The installer lays eight wires in this loose part, trims them, and sets it on a terminal block; two metal covers then press it home. Datum: the block's outer ledge, at the block's middle. Sizes in mm.

- Wires: 1.1 to 1.6 over insulation, from a cable of 5 to 8 entering at the centre. They mustn't fall out during handling.
- Block: two tower rows, 4.4 thick, centred 6.3 either side and 6.0 high. Wire slots 1.3 wide lie at 2.6 and 5.5 from the middle. In each stands a 0.4 blade at 45°, up to 5.7 high. Wires must end 2.4 to 2.7 high.
- Each row has a groove 1.4 wide and 1.0 deep, both facing the same way. Wrong-way fitting must be impossible.
- Covers press at 7.5 high on one edge and 10.7 on the opposite edge, 160 N in all. They leave 15.0 of width, 19.7 of length, and a 6.2 radius round the cable up to 11.8 high.
- Insulating, V-0; 1,000,000 a year.

Polycarbonate V0, injection moulded, is tough enough for snap-in notches and 160 N. The mould parts under the plate, and two slides form the notches.

Four combs, 1.15 thick, run down both sides of each tower row, so each wire is held as a short bridge across its blade. The notches are 1.6 wide behind necks of 1.0, which keep even a 1.1 wire in. The outer two stop on the ledge.

Between the combs, ribs 1.15 wide enter the wire slots and push each wire close to its blade. They leave a gap of 2.0; across a rib's width the slanted blade takes up 1.7 of it.

Two keys, 1.3 wide, fit the grooves only one way and keep the cap level. The plate's top is at 7.5 and a shoulder rises to 10.7 for the second cover, cored by two pockets to keep its walls even. The collar's bore, over 9 across, passes the 8 cable.

The part in CadQuery (millimetres):

```python
"""Wire cap."""

import cadquery as cq

DRAFT = 0.6
MARK = 0.15  # depth of the arrow that shows which way the cap goes
CAP_ARROW = (-2.8, -7.6)
ROW_Y = 6.3
ROW_T = 4.4
WIRE_X = (-5.5, -2.6, 2.6, 5.5)
KEYWAY_W, KEYWAY_DEPTH = 1.4, 1
CAP_W, CAP_L, CAP_UNDER, CAP_TOP = 14.6, 19.5, 6.2, 7.5
COMB_WALL, INNER_COMB_Y = 1.15, 3.4
NOTCH_W, NOTCH_TOP, NOTCH_NECK, NECK_Z = 1.6, 3.2, 1, 0.8
KEY_PLAY, STUFFER_W, STUFFER_GAP = 0.1, 1.15, 2
COLLAR_R, BORE_R, COLLAR_TOP = 5.8, 4.7, 11.7
CAM_TOP, CAM_FLARE = 10.7, 5.4
CORING_D, CORING_X = 1.6, 5.4


def arrow(length):
    """An arrow about the origin that points along +x."""
    tip, neck = length / 2, length / 2 - 1.9
    return [(tip, 0), (neck, 1.2), (neck, 0.5), (-tip, 0.5), (-tip, -0.5), (neck, -0.5), (neck, -1.2)]


def wire_notches():
    """Four notches in x and z, whose necks keep the wires in."""
    tooth = NECK_Z + 0.05
    mouth = 2 * NECK_Z - 0.4
    side = cq.Workplane("XZ", origin=(0, CAP_L / 2, 0))
    teeth = (
        side.pushPoints([(-NOTCH_NECK / 2 - tooth, NECK_Z), (NOTCH_NECK / 2 + tooth, NECK_Z)])
        .circle(tooth)
        .extrude(CAP_L)
    )
    slot = (
        side.pushPoints([(0, (NOTCH_TOP + NECK_Z) / 2)])
        .slot2D(NOTCH_TOP - NECK_Z, NOTCH_W, 90)
        .extrude(CAP_L)
    )
    notch = (
        side.pushPoints([(0, NECK_Z - mouth / 2)])
        .rect(NOTCH_NECK + 2 * tooth, mouth)
        .extrude(CAP_L)
        .union(side.pushPoints([(0, 1.5 * NECK_Z)]).rect(NOTCH_NECK + 0.2, NECK_Z).extrude(CAP_L))
        .cut(teeth)
        .union(slot)
    )
    return cq.Workplane("XY").pushPoints([(x, 0) for x in WIRE_X]).eachpoint(lambda loc: notch.val().moved(loc))


def cap_coring():
    """Two pockets under the shoulder keep its walls even"""
    return (
        cq.Workplane("XY", origin=(0, 0, CAP_UNDER))
        .pushPoints([(CORING_X, -ROW_Y), (CORING_X, ROW_Y)])
        .circle(CORING_D / 2)
        .extrude(CAM_TOP - CAP_TOP, taper=1)
    )


end = CAP_L / 2
under = cq.Workplane("XY", origin=(0, 0, CAP_UNDER))

# Plate, the shoulder that flares out from the collar, and the collar
plate = (
    under.placeSketch(cq.Sketch().rect(CAP_W, CAP_L).vertices().fillet(0.4))
    .extrude(CAP_TOP - CAP_UNDER, taper=DRAFT)
    .faces(">Z")
    .edges()
    .fillet(0.3)
)
flare_y = COLLAR_R + CAM_FLARE - 0.1
flare = (
    cq.Sketch()
    .push([(CAP_W / 4, 0)])
    .rect(CAP_W / 2, CAP_L)
    .reset()
    .push([(0, -flare_y), (0, flare_y)])
    .circle(CAM_FLARE, mode="s")
    .reset()
    .vertices(">Y or <Y")
    .fillet(0.7)
)
shoulder = (
    under.placeSketch(flare)
    .extrude(CAM_TOP - CAP_UNDER, taper=DRAFT)
    .faces(">Z")
    .edges("not <X")
    .fillet(0.6)
)
collar = cq.Workplane("XY", origin=(0, 0, CAP_TOP)).circle(COLLAR_R).extrude(COLLAR_TOP - CAP_TOP, taper=DRAFT)
bore = cq.Workplane("XY", origin=(0, 0, COLLAR_TOP)).circle(BORE_R).extrude(CAP_UNDER - COLLAR_TOP, taper=DRAFT)
cap = plate.union(shoulder).union(collar).cut(bore).faces(">Z").edges().fillet(0.2)

# Four combs, one on each side of each tower row, and the two keys that keep the cap level
outer = end - COMB_WALL / 2
comb = under.placeSketch(cq.Sketch().rect(CAP_W, COMB_WALL).vertices().fillet(0.4)).extrude(-CAP_UNDER, taper=DRAFT)
for y in (-outer, -INNER_COMB_Y, INNER_COMB_Y, outer):
    cap = cap.union(comb.translate((0, y, 0)))
keys = (
    under.pushPoints([(0, COMB_WALL - end), (0, INNER_COMB_Y + COMB_WALL / 2)])
    .rect(KEYWAY_W - KEY_PLAY, 2 * KEYWAY_DEPTH - 0.2)
    .extrude(-CAP_UNDER, taper=DRAFT)
)
cap = cap.union(keys)

# Ribs that run in the towers' slots, guide the cap, and push each wire in close to both sides of its blade
rib_l = (ROW_T + COMB_WALL - STUFFER_GAP) / 2
rib_y = (STUFFER_GAP + rib_l) / 2
ribs = (
    under.pushPoints([(x, y + dy) for x in WIRE_X for y in (-ROW_Y, ROW_Y) for dy in (-rib_y, rib_y)])
    .rect(STUFFER_W, rib_l)
    .extrude(NOTCH_TOP - NOTCH_W / 2 - CAP_UNDER, taper=DRAFT)
)
cap = cap.union(ribs).cut(wire_notches()).cut(cap_coring())

mark = cq.Workplane("XY", origin=(*CAP_ARROW, CAP_TOP)).polyline(arrow(5)).close().extrude(-MARK)
result = cap.cut(mark)
```
